A clear bubble protects the camera on a survey boat, and this ring clamps it down.

All sizes are about the bubble's axis, heights from the ring's seat.
- Bubble: 72 mm outside, with a flange 80 mm across and 2.5 mm thick that lies at the seat.
- Under flange and ring lies a sponge gasket, 72 to 100 mm across, in a recess of 100.6 mm. It pushes up with about 70 N.
- Four 2.2 mm tapping screws come from below on an 86 mm circle and reach 5.3 mm above the seat.
- The camera's axis is 19 mm above the seat, and it looks down by up to 10 degrees. The ring must not fill its view.
- Sun, spray and knocks.
- Yearly need: 150.

Screws from below leave the outside smooth, but then the ring must hold their threads. It is printed in PA12, smoothed and painted; 150 a year don't pay for a mould.

The ring is 100 mm across, the gasket's full width, and 8 mm high. A step 2.5 mm deep and 80.6 mm across takes the bubble's flange, and the lip above it closes to 72.6 mm, 0.3 mm clear of the dome. So ring and flange press the gasket together.

Four blind pilot holes, 1.7 mm wide and 6.6 mm deep, take the screws with room at their tips. Each carries about 18 N. The outside is rounded off toward the top, which stays 11 mm below the camera's axis. Three small blind eyes mark the side toward the bow.

CAD program (build123d, mm):

```python
"""Camera ring. Its seat lies at z = 40, and the bow is toward -x."""

import math
from build123d import *

SKIRT_TOP = 40
BUBBLE_R = 36
RING_SCREWS = 43
ABOVE = (Align.CENTER, Align.CENTER, Align.MIN)


def rounded(points, inset=0.0):
    """A face through corners (u, v) or (u, v, radius), set in by inset."""
    corners = [Vector(*p[:2]) for p in points]
    turn = math.copysign(1, sum(a.cross(b).Z for a, b in zip(corners, corners[1:] + corners[:1])))
    spans = []
    for k, (corner, point) in enumerate(zip(corners, points)):
        a, b = (corner - corners[k - 1]).normalized(), (corners[(k + 1) % len(corners)] - corner).normalized()
        corner += Vector(-a.Y - b.Y, a.X + b.X) * (turn * inset / (1 + a.dot(b)))
        radius = max(point[2] - inset * turn * math.copysign(1, a.cross(b).Z), 0) if len(point) > 2 else 0
        leg = radius * abs(a.cross(b).Z) / (1 + a.dot(b))
        spans.append((corner - a * leg, a, corner + b * leg))
    edges = []
    for k, (start, way, end) in enumerate(spans):
        edges += [Edge.make_line(spans[k - 1][2], start)] if (start - spans[k - 1][2]).length > 1e-6 else []
        edges += [Edge.make_tangent_arc(start, way, end)] if (end - start).length > 1e-6 else []
    face = Face(Wire(edges))
    return face if face.normal_at().Z > 0 else -face


def section(*points):
    """A half section through corners (r, z) or (r, z, radius), to be revolved about z."""
    return Plane.XZ * rounded(list(points))


z = SKIRT_TOP
with BuildPart() as ring:
    revolve(section((40.3, z), (50, z), (49.5, z + 4, 3), (44.5, z + 7.8, 5), (BUBBLE_R + 0.3, z + 8), (BUBBLE_R + 0.3, z + 2.5), (40.3, z + 2.5)), Axis.Z)
    with Locations((0, 0, z)), PolarLocations(RING_SCREWS, 4):
        Cylinder(0.85, 6.6, align=ABOVE, mode=Mode.SUBTRACT)
    with Locations((0, 0, z + 4.5)), PolarLocations(46.5, 3, 168, 24, endpoint=True):  # three blind eyes toward the bow
        Cylinder(1.1, 4, align=ABOVE, mode=Mode.SUBTRACT)

result = ring.part
```
